The rear of a delivery robot's equipment bay is closed by a panel that carries the display and most of the user's controls. A second stop button sits at hand height on a top rail.

- Opening: 680 × 200 mm, with slots all round. Their liners grip a 1.5 mm sheet and leave 6.8 mm of depth.
- Four devices with 22 mm threaded barrels: a stop button (head 40 mm across, struck by hand), a main switch, a charging socket and a camera. The first three have leads or hands around them and need space.
- A display, 96 × 56 mm, with a 71 × 43 mm body that passes through the panel and two M3 threads 84 mm apart.
- A radio module, 46 × 72 mm, upright on the panel's centre line and near its top. It has two M3 threads 50 mm apart, one above the other, and a lead with a 12 mm plug opening midway between them.
- Indoor use, with frequent wiping. Four a year.

A stop button gets hit, so this sheet must not give. 5052 aluminium at 1.5 mm is some thirty times as stiff as ABS of that thickness, and still fits the liners. It is laser-cut flat and anodised black.

The sheet is 691 × 212.6 mm, which puts 5.5 mm into the slots at the ends and 6.3 mm along the top and bottom.

The radio module sits 56 mm above the panel's middle, so its housing ends 8 mm below the rail. It gets a 12 mm lead hole between two 3.4 mm screw holes. The display has a 72 × 44 mm window, 0.5 mm clear all round, and two 3.4 mm holes.

The barrels take 22.3 mm holes. The stop button is high and near one end, with its nearest neighbour, the main switch, 80 mm below. ISO 13850 asks for yellow behind its red head, and the sheet is black, so a yellow disc, 60 mm across with a 22.3 mm hole, is clamped under the head. It shows 10 mm all round the head and ends 20 mm below the rail. The charging socket is 80 mm beside the switch, which leaves room for a plug. The camera is up near the radio module.

The part in build123d (millimetres):

```python
"""Control panel."""

from build123d import *

PROFILE = 30
HALF = PROFILE / 2
CLEAR_X = 680
BAY_H = 200
FRAME_Z = 200  # floor to the underside of the frame
LOW_Z = FRAME_Z + HALF
MID_Z = LOW_Z + BAY_H + PROFILE
BAY_Z = (LOW_Z + MID_Z) / 2
PANEL_T, PANEL_BITE, PANEL_END_BITE = 1.5, 6.3, 5.5  # how far a sheet enters the slots along its sides and at its ends, where it has room to grow by 30 K
GROMMET_HOLE = 12
CLEARANCE = {3: 3.4, 4: 4.5, 5: 5.5, 6: 6.6}
UWB_Z = 386
UWB_PITCH = 50
DISPLAY_WINDOW = (72, 44)
DISPLAY_PITCH = 84
DISPLAY_AT = (150, 375)
PANEL_HOLE = 22.3
CONTROLS = {"Camera": (-90, 385), "Stop button": (-250, 380), "Main switch": (-250, 300), "Charging socket": (-170, 300)}  # x, z on the rear bay panel; a yellow disc, 60 across, lies under the stop button's head


def panel(width, height, holes=(), windows=()):
    """The sheet for an opening; holes are (x, y, d), windows (x, y, width, height)."""
    with BuildPart() as sheet:
        with BuildSketch():
            RectangleRounded(width + 2 * PANEL_END_BITE, height + 2 * PANEL_BITE, 2)
            for x, y, d in holes:
                with Locations((x, y)):
                    Circle(d / 2, mode=Mode.SUBTRACT)
            for x, y, wide, high in windows:
                with Locations((x, y)):
                    RectangleRounded(wide, high, 2, mode=Mode.SUBTRACT)
        extrude(amount=PANEL_T)
    return sheet.part


UWB_HOLES = [(0, UWB_Z - BAY_Z, GROMMET_HOLE)] + [(0, UWB_Z - BAY_Z + way * UWB_PITCH / 2, CLEARANCE[3]) for way in (-1, 1)]

x, y = DISPLAY_AT[0], DISPLAY_AT[1] - BAY_Z
screws = [(x + way * DISPLAY_PITCH / 2, y, CLEARANCE[3]) for way in (-1, 1)]
devices = [(across, z - BAY_Z, PANEL_HOLE) for across, z in CONTROLS.values()]

result = panel(CLEAR_X, BAY_H, UWB_HOLES + screws + devices, [(x, y, *DISPLAY_WINDOW)])
```
